Six Peltier modules heat and cool a PCR block. Their other faces need a cooler, fixed on a drawer's floor. Positions (x, y) are in mm from the block's centre.
- Modules: 35 x 35 x 4, at x = ±18, y = 0 and ±36, 40 above the floor.
- At each module's middle an M3 x 25 screw comes from below, with spring washers 7 wide and 2.8 high. It pulls with 1.2 kN and must enter the block by 6.
- Heat: up to 590 W for 27 s per cycle. A cut-out trips at 85 °C.
- A fan blows along y from the front, through a duct 120 wide.
- Floor: M4 screws at (±18, ±66).
- Insulating frame on top, 104 x 142: M3 at (±47.5, ±36), (0, ±66).
- Two M4 temperature sensors enter the left side at y = 62 and -18.
- 500 a year.

Long, equal air channels suit an extrusion. At 160 mm each, 500 pieces take only 80 m of section a year, sawn to length and skimmed flat for the modules. 6063 extrudes well and conducts heat well.

The section is 120 x 40 mm with a 10 mm base. It has 22 channels, 3.3 mm wide and 30 mm deep, which give 22 x 63.3 x 160 mm = 0.22 m² to the air. The metal weighs 1.1 kg and stores about 1,000 J/°C, so a burst of 590 W x 27 s would warm it by only 16 °C even without air.

Four channels are left out at x = ±18. The solid ribs there are 10.2 mm wide and hold the screws; a 7.5 mm counterbore would cut straight through 1.2 mm fins. It goes 28 mm deep and leaves 12 mm above the washers, so the screw enters the block by 25 - 2.8 - 12 - 4 = 6.2 mm. The same ribs take the floor's M4 threads.

The model, in CadQuery:

```python
"""Heat sink."""

import cadquery as cq

PELTIER_X = (-18, 18)
PELTIER_Y = (-36, 0, 36)
STACK_SCREWS = [(x, y) for x in PELTIER_X for y in PELTIER_Y]
STACK_SEAT = (7.5, 28)
SINK, SINK_BASE, SINK_THREAD, CHANNEL, FIN_PITCH, FIN_PLACES = (120, 160, 40), 10, (4, 9), 3.3, 4.5, 26
FRAME_SCREWS = [(x, y) for x in (-47.5, 47.5) for y in PELTIER_Y[::2]] + [(0, -66), (0, 66)]
SINK_HOLES = [(x, y) for x in PELTIER_X for y in (-66, 66)]
THREAD = {3: 0.5, 4: 0.7, 5: 0.8, 6: 1, 8: 1}
CLEAR = {3: 3.4, 4: 4.5, 5: 5.5, 6: 6.6}

TOP = cq.Workplane("XY", origin=(0, 0, SINK[2]))
BOTTOM = cq.Workplane(cq.Plane((0, 0, 0), (1, 0, 0), (0, 0, -1)))
SIDE = cq.Workplane(cq.Plane((-SINK[0] / 2, 0, 0), (0, 0, 1), (-1, 0, 0)))


def tapped(part, plane, points, d, depth):
    """Blind threads, drilled three pitches deeper."""
    return (
        part.copyWorkplane(plane)
        .pushPoints(points)
        .hole(d, depth)
        .pushPoints(points)
        .hole(d - THREAD[d], depth + 3 * THREAD[d])
    )


SINK_SENSORS = [(y, SINK[2] - SINK_BASE / 2) for y in (62, -18)]  # cut-out, thermistor

width, length, height = SINK
places = [FIN_PITCH * (k - (FIN_PLACES - 1) / 2) for k in range(FIN_PLACES)]

sink = (
    cq.Workplane("XY")
    .box(width, length, height, centered=(True, True, False))
    .pushPoints([(x, 0) for x in places if abs(abs(x) - PELTIER_X[1]) > FIN_PITCH])  # two ribs stay for the screws
    .rect(CHANNEL, length)
    .cutBlind(height - SINK_BASE)
)
sink = tapped(sink, TOP, FRAME_SCREWS, 3, 6.5)
sink = tapped(sink, BOTTOM, SINK_HOLES, *SINK_THREAD)
sink = sink.copyWorkplane(BOTTOM).pushPoints(STACK_SCREWS).cboreHole(CLEAR[3], *STACK_SEAT)
sink = tapped(sink, SIDE, [(z, y) for y, z in SINK_SENSORS], *SINK_THREAD)

result = sink
```
